- Job: the middle gear of a toy helicopter's drive. It takes the motor's pinion and passes the torque to two rotor shafts that turn opposite ways, to one of them through an idler.
- Datum: lower thrust face, z = 0, on a fixed steel axle 1.0 across; upper thrust face z = 5.25. Sizes in mm.
- All teeth: module 0.3, 20 degrees.
- Pinion: nylon, 8 teeth shifted out by half a module, centre distance 6.18, z = 2.15 to 5.15. The reduction here is 4:1.
- Shaft gear: nylon, 36 teeth, distance 7.2, z = 1.95 to 3.15; its hub, 3.6 across, goes on up to z = 4.75.
- Idler: nylon, 12 teeth, distance 3.6, up to z = 1.35.
- A second 36-tooth gear on the shaft gear's axis ends at z = −0.55 and must not be touched.
- Gears may shift 0.3 along their axes.
- Speed 9,450 rpm, greased. With a rotor blocked, one output mesh carries 1.3 N.
- 200,000 a year.

Every gear that it meshes with is nylon and the axle is steel, so I mould this gear in acetal. It runs well against both and hardly swells in damp air, which matters with teeth this small.

A 4:1 step from 8 teeth asks for 32, and the 7.2 mm distance to a 36-tooth gear asks for 12. The small teeth are 3.7 mm long, so one row drives both the shaft gear and, lower down, the idler. The wheel sits on top, 0.55 mm above the shaft gear, which is nearly twice the shift allowed. Its tips pass the shaft gear's hub by 0.3 mm.

The small teeth see 1.3 / (1.2 × 0.3 × 0.24) = 15 MPa at the worst, far below what acetal bears.

The wheel is 1.2 mm wide. Its upper web is sunk by 0.3 mm, so the moulding gate's stub stays below the running face. Only a 2.6 mm hub, 0.1 mm proud, touches the upper thrust face. The bore is 1.1 mm, and the whole gear is 5.0 mm high, which leaves 0.25 mm of end play.

The model, in build123d:

```python
"""Stepped gear."""

import math
from functools import cache
from build123d import *

MODULE, BACKLASH, PRESSURE = 0.3, 0.08, 20
WHEEL_TEETH = 32
SMALL_TEETH = 12
GEAR_W = 1.2
LEAD = 0.3
WEB_SET = 0.3
PASS = 0.6  # between gears that must not meet: lift raises the shafts' gears by up to 0.3
AXLE_BORE = 1.1
INNER_GEAR_Z, OUTER_GEAR_Z = 26.3, 30
SMALL_Z = INNER_GEAR_Z + GEAR_W + PASS
WHEEL_Z = OUTER_GEAR_Z + GEAR_W + PASS
THRUST = 0.1  # the stepped gear's upper thrust face
POINT = 0.15
UP = (Align.CENTER, Align.CENTER, Align.MIN)
CUT = Mode.SUBTRACT
sin, cos, tan = (lambda a, f=f: f(math.radians(a)) for f in (math.sin, math.cos, math.tan))


def rod(start, end, d, d_end=None):
    """A cylinder or cone between two points."""
    way = Vector(end) - Vector(start)
    plane = Plane(start, z_dir=way)
    return Solid.make_cylinder(d / 2, way.length, plane) if d_end is None else Solid.make_cone(d / 2, d_end / 2, way.length, plane)


MAST = (0, 0)


def teeth_outline(teeth, shift=0, addendum=1):
    """Involute teeth, the first on +x."""
    pitch = MODULE * teeth / 2
    base, root, tip = pitch * cos(PRESSURE), pitch + (shift - 1.25) * MODULE, pitch + (shift + addendum) * MODULE
    involute = lambda r: math.degrees(math.tan(a := math.acos(min(base / r, 1))) - a)
    half = lambda r: 90 / teeth + math.degrees((shift * MODULE * tan(PRESSURE) - BACKLASH / 4) / pitch) + involute(pitch) - involute(r)
    spot = lambda r, angle: Vector(r * cos(angle), r * sin(angle))
    flank = [max(base, root), (max(base, root) + tip) / 2, tip]
    edges = []
    for k in range(teeth):
        mid, step = 360 * k / teeth, 360 / teeth
        for way in (-1, 1):
            edges.append(Edge.make_three_point_arc(*(spot(r, mid + way * half(r)) for r in flank)))
            if root < base:
                edges.append(Edge.make_line(spot(root, mid + way * half(root)), spot(base, mid + way * half(base))))
        edges.append(Edge.make_line(spot(tip, mid - half(tip)), spot(tip, mid + half(tip))))
        edges.append(Edge.make_line(spot(root, mid + half(root)), spot(root, mid + step - half(root))))
    return Face(Wire(edges))


def lead_in(at, z, d, way, lead=LEAD):
    """The cone at the mouth of an upright hole that runs up (1) or down (-1) from z."""
    return rod((*at, z), (*at, z + way * lead), d + 2 * lead, d)


def bore(d, z0, z1, lead=POINT):
    """An upright hole with a lead-in at each end."""
    return [rod((0, 0, z0), (0, 0, z1), d), lead_in(MAST, z0, d, 1, lead), lead_in(MAST, z1, d, -1, lead)]


@cache
def make_stepped_gear():
    rise = WHEEL_Z - SMALL_Z
    with BuildPart() as gear:
        extrude(teeth_outline(SMALL_TEETH), rise, dir=(0, 0, 1))
        extrude(Pos(0, 0, rise) * teeth_outline(WHEEL_TEETH), GEAR_W, dir=(0, 0, 1))
        with BuildSketch(Plane.XY.offset(rise + GEAR_W)):
            Circle(MODULE * WHEEL_TEETH / 2 - 1.1)
        extrude(amount=-WEB_SET, mode=CUT)
        with Locations((0, 0, rise)):
            Cylinder(1.3, GEAR_W + THRUST, align=UP)
        add(bore(AXLE_BORE, 0, rise + GEAR_W + THRUST), mode=CUT)
    return gear.part


result = make_stepped_gear()
```
